One upright of a robot's turret, 120 a year, holds a shoulder drive. From the shoulder axis: the reducer enters from outside with a 240 mm body, 296 flange and twelve M12 on 272, the first 15° from level. The floor's seat is 323 below, 350 long, with M10 screws at ±35, ±115, ±155 and 12 mm dowels at ±75. A gas strut inside pulls 1,500 N on a 20 mm pin, 120 forward and 153 up, whose 34 mm cap mustn't stand proud outside. Two leads need a 42 × 78 window, 78 forward and 250 down. On the inner face, corner cleats take M8 at 140 forward (167, 237 down) and 140 back (232, 302 down). A stop bar takes M10 at 120 back (140, 170 down) and 12 mm dowels at 80 and 157 back, 171 down. An emergency stop twists it with 5,000 N m.

The twist has to reach the floor through the bottom edge, so that edge sets the thickness. At 25 mm, M10 threads and 12 mm dowels fit in it with 6 mm or more beside them. Six screws at 35 kN keep the joint shut up to 210 kN × 350/6 mm = 12,000 N m, over twice the need.

S355 plate is laser-cut to outline and window. Then the reducer's seat, faced 2 deep outside, and the standing edge are milled in one set-up, so the drive's axis is at the right height and parallel to the floor.

The top rises in a low hump round the strut's pin, and a recess 10 deep hides the pin's cap. The stop bar's dowel holes are blind, 16 deep. An 8 mm hole, 165 behind the axis, takes a gauge pin for setting the drive to zero. There is one more 16 mm hole near the upper rear corner.

The model, in CadQuery:

```python
"""Right cheek, about the shoulder axis: x to the rear, y upward; z = 0 is the inner face."""

import math
import cadquery as cq

SHOULDER_Z = 1565
LEAD = 0.8                                       # lead-in chamfer
BREAK = 0.3                                      # chamfer on the cut edges that a hand meets
SPOT, SKIM = 2, 1                                # depths to which seats are faced in plate
DOWEL_D = 12
DOWEL_OUT = 14
ZERO_D, ZERO_R = 8, 165                          # holes for the gauge pin that zeroes an axis
PITCH = {3: 0.5, 4: 0.7, 5: 0.8, 6: 1, 8: 1.25, 10: 1.5, 12: 1.75, 16: 2, 20: 2.5}
TAP_DRILL = {3: 2.5, 4: 3.3, 5: 4.2, 6: 5, 8: 6.8, 10: 8.5, 12: 10.2, 16: 14, 20: 17.5}


def polar(r, angle):
    return r * math.cos(math.radians(angle)), r * math.sin(math.radians(angle))


def circle_of(d, count, start=0):
    return [polar(d / 2, start + 360 * k / count) for k in range(count)]


def mirrored(*points):
    return [(sx * x, sy * y) for x, y in points for sx in (1, -1)[:2 if x else 1] for sy in (1, -1)[:2 if y else 1]]


PEDESTAL_TOP = 1050
FLANGE_T = 25
FLANGE_TOP = PEDESTAL_TOP + FLANGE_T
RING_Z = FLANGE_TOP - SKIM
RING_H = 51
CASE_1_Z, CASE_1_H, OUTPUT_1_H = RING_Z + RING_H, 70, 25
OUTPUT_1_Z = CASE_1_Z + CASE_1_H + OUTPUT_1_H
TURRET_W, TURRET_L, TURRET_T, TURRET_TOP, WALL_T = 340, 350, 25, 1742, 20
TURRET_Z = OUTPUT_1_Z - SPOT
FLOOR_TOP = TURRET_Z + TURRET_T
CHEEK_IN = TURRET_W / 2 - TURRET_T
CHEEK_Z = FLOOR_TOP - SKIM
CHEEK_X = CHEEK_IN + TURRET_T / 2
CHEEK_BOLTS = mirrored((CHEEK_X, 35), (CHEEK_X, 115), (CHEEK_X, 155))    # 6 x 35 kN keep a cheek shut up to 12,000 N m; a stop on the brake asks 5,000
CHEEK_DOWELS = mirrored((CHEEK_X, 75))
CLEAT = 30
CLEAT_Z = {-1: 70, 1: 5}
TO_CHEEK = (15, 85)
CLEAT_Y = TURRET_L / 2 - WALL_T - CLEAT / 2
WINDOW_Y, WINDOW_Z, WINDOW = -78, 1315, (42, 78)
CHEEK_HOLE, CHEEK_HOLE_D = (130, 150), 16
BAR_L = 110
BUFFER_H = 25
BAR_BOLTS, BAR_DOWELS = [(55, -15), (55, -45)], [(15, -46), (92, -46)]    # from its front end and its top
CASE_D = 240
CASE_FLANGE_D = 296
OUTPUT_D = 200
CASE_BOLTS = circle_of(272, 12, 15)
STRUT_FOOT = (-120, 153)
STRUT_SEAT_D = 20
STRUT_CAP_SINK = 10
SMALL_CAP_D = 34


def holes(part, face, points, d, depth):
    """Blind holes into a face; the normal of its workplane points into the piece."""
    return part.copyWorkplane(face).pushPoints(points).circle(d / 2).cutBlind(depth)


def tapped(part, face, points, m, depth):
    part = holes(part, face, points, m, depth)
    return holes(part, face, points, TAP_DRILL[m], depth + 3 * PITCH[m])


def rim(d, z):
    """Picks the circular edges of diameter d at height z."""
    return lambda edge: abs(edge.radius() - d / 2) < 0.01 and abs(edge.Center().z - z) < 0.01


CENTRE = [(0, 0)]
BAR_Y, BAR_TOP = TURRET_L / 2 - BAR_L, SHOULDER_Z - OUTPUT_D / 2 - BUFFER_H

half, low, high = TURRET_L / 2, CHEEK_Z - SHOULDER_Z, TURRET_TOP - SHOULDER_Z
# corners (x, y, radius)
corners = [
    (-half, low, 0),
    (half, low, 0),
    (half, high, 16),
    (STRUT_FOOT[0] + 36, high, 40),
    (STRUT_FOOT[0], high + 8, 40),
    (STRUT_FOOT[0] - 32, high, 30),
    (-half, high, 12),
]
plate = cq.Workplane("XY").polyline([(x, y) for x, y, r in corners]).close().extrude(TURRET_T)
for x, y, r in corners:
    if r:
        plate = plate.edges(cq.selectors.NearestToPointSelector((x, y, TURRET_T / 2))).fillet(r)

window = (
    cq.Workplane("XY", origin=(WINDOW_Y, WINDOW_Z - SHOULDER_Z, 0))
    .rect(*WINDOW)
    .extrude(TURRET_T)
    .edges("|Z")
    .fillet(8)
)
plate = plate.cut(window).faces("|Z").edges().chamfer(BREAK)

outer = cq.Workplane("XY", origin=(0, 0, TURRET_T))
plate = (
    plate.copyWorkplane(outer)
    .pushPoints(CENTRE)
    .cboreHole(CASE_D, CASE_FLANGE_D + 2, SPOT)
    .edges("%CIRCLE")
    .filter(rim(CASE_D, TURRET_T - SPOT))
    .chamfer(LEAD)
)
plate = plate.copyWorkplane(outer).pushPoints([CHEEK_HOLE]).hole(CHEEK_HOLE_D)
plate = plate.copyWorkplane(outer).pushPoints([(ZERO_R, 0)]).hole(ZERO_D)    # behind the axis
plate = (
    plate.copyWorkplane(outer)
    .pushPoints(CASE_BOLTS)
    .hole(12)
    .edges("%CIRCLE")
    .filter(rim(12, 0))
    .chamfer(BREAK)    # where the taps come out
)
plate = (
    plate.copyWorkplane(outer)
    .pushPoints([STRUT_FOOT])
    .cboreHole(STRUT_SEAT_D, SMALL_CAP_D + 1, STRUT_CAP_SINK)
    .edges("%CIRCLE")
    .filter(rim(SMALL_CAP_D + 1, TURRET_T))
    .chamfer(BREAK)
)

# The edge that the plate stands on, along its middle; the workplane's y is the plate's x
lower_edge = cq.Workplane("ZX", origin=(0, low, TURRET_T / 2))
plate = tapped(plate, lower_edge, [(0, y) for x, y in CHEEK_BOLTS if x > 0], 10, 24)
plate = holes(plate, lower_edge, [(0, y) for x, y in CHEEK_DOWELS if x > 0], DOWEL_D, DOWEL_OUT + 2)

inner = cq.Workplane("XY")
cleats = [(s * CLEAT_Y, FLOOR_TOP + z + h - SHOULDER_Z) for s, z in CLEAT_Z.items() for h in TO_CHEEK]
plate = tapped(plate, inner, cleats, 8, 12)


def bar(points):
    return [(BAR_Y + y, BAR_TOP + z - SHOULDER_Z) for y, z in points]


plate = tapped(plate, inner, bar(BAR_BOLTS), 10, 14)
plate = holes(plate, inner, bar(BAR_DOWELS), DOWEL_D, DOWEL_OUT + 2)

result = plate
```
